- Joins a robot's hip servo to the two upright plates of one leg.
- Datum: hip axis, vertical; front is -y.
- Servo horn, against the underside: hub 7 mm across and 3.4 mm long, pointing up. Its long arms run fore and aft and take 1.7 mm tapping screws at y = ±13.3, driven from above.
- Leg plates hang below on edge, 2.8 to 3.1 mm thick and 21 mm wide, their middles at y = -23 and y = 20.5. Each has two tabs 5 mm wide at x = ±8, flush with its sides, and takes an M3 screw from above at x = 0.
- The body's deck passes 5.5 mm above, with screw heads 1.3 mm proud.
- Load: 3.5 N, 0.12 N m of roll, and 0.18 N m about the hip at stall.
- 10,000 a year; one pattern serves left and right.

The horn's hub is 3.4 mm long, so a 3 mm plate lets it pass right through and locate the leg on the hip axis. The hole is 7.15 mm, a close fit, and the two arm screws carry the torque: 0.18 N m over 26.6 mm is 6.8 N each. Their holes are 2.2 mm, so the screws bite only in the horn.

I make the plate 21 mm wide, like the leg plates, and laser-cut it from acrylic. The tabs reach the leg's sides, so their slots run out through the plate's edges as notches. An M3 screw through the hole between them clamps each joint.

At both ends the plate runs on 1.9 mm past the notches, to enclose the leg plates front and rear. That makes it 50.5 mm long. It is symmetrical about its long centreline, so the same piece fits either leg.

The part in CadQuery (millimetres):

```python
"""Leg top."""

import cadquery as cq

T = 3  # cast acrylic sheet
PLAY = 0.25  # of a tab in its slot
M3_HOLE = 3.4
M2_HOLE = 2.2
HORN_HUB_D = 7
HORN_HOLES = [5.8 + 2.5 * k for k in range(5)]
HUB_HOLE = HORN_HUB_D + 0.15
HIP_HORN_SCREWS = (-HORN_HOLES[3], HORN_HOLES[3])
LEG_W = 21
LEG_TAB_W = 5
LEG_FRONT_Y, LEG_REAR_Y = -23, 20.5  # middles of the two leg plates
LEG_TOP_LIP, LEG_TOP_R = 2, 1


def tab_seat(width, pitch):
    """Two slots and the screw hole between them, which take a plate on edge."""
    return (
        cq.Workplane("XY")
        .rarray(pitch, 1, 2, 1)
        .rect(width + PLAY, T + PLAY)
        .extrude(T)
        .moveTo(0, 0)
        .circle(M3_HOLE / 2)
        .extrude(T)
    )


top = (
    cq.Workplane("XY")
    .box(
        LEG_W,
        LEG_REAR_Y - LEG_FRONT_Y + T + 2 * LEG_TOP_LIP,
        T,
        centered=(True, True, False),
    )
    .edges("|Z")
    .fillet(LEG_TOP_R)
    .translate((0, (LEG_FRONT_Y + LEG_REAR_Y) / 2, 0))
)

seat = tab_seat(LEG_TAB_W, LEG_W - LEG_TAB_W)
for y in (LEG_FRONT_Y, LEG_REAR_Y):
    top = top.cut(seat.translate((0, y, 0)))

top = (
    top.faces(">Z")
    .workplane(origin=(0, 0, T))
    .hole(HUB_HOLE)
    .faces(">Z")
    .workplane(origin=(0, 0, T))
    .pushPoints([(0, y) for y in HIP_HORN_SCREWS])
    .hole(M2_HOLE)
)

result = top
```
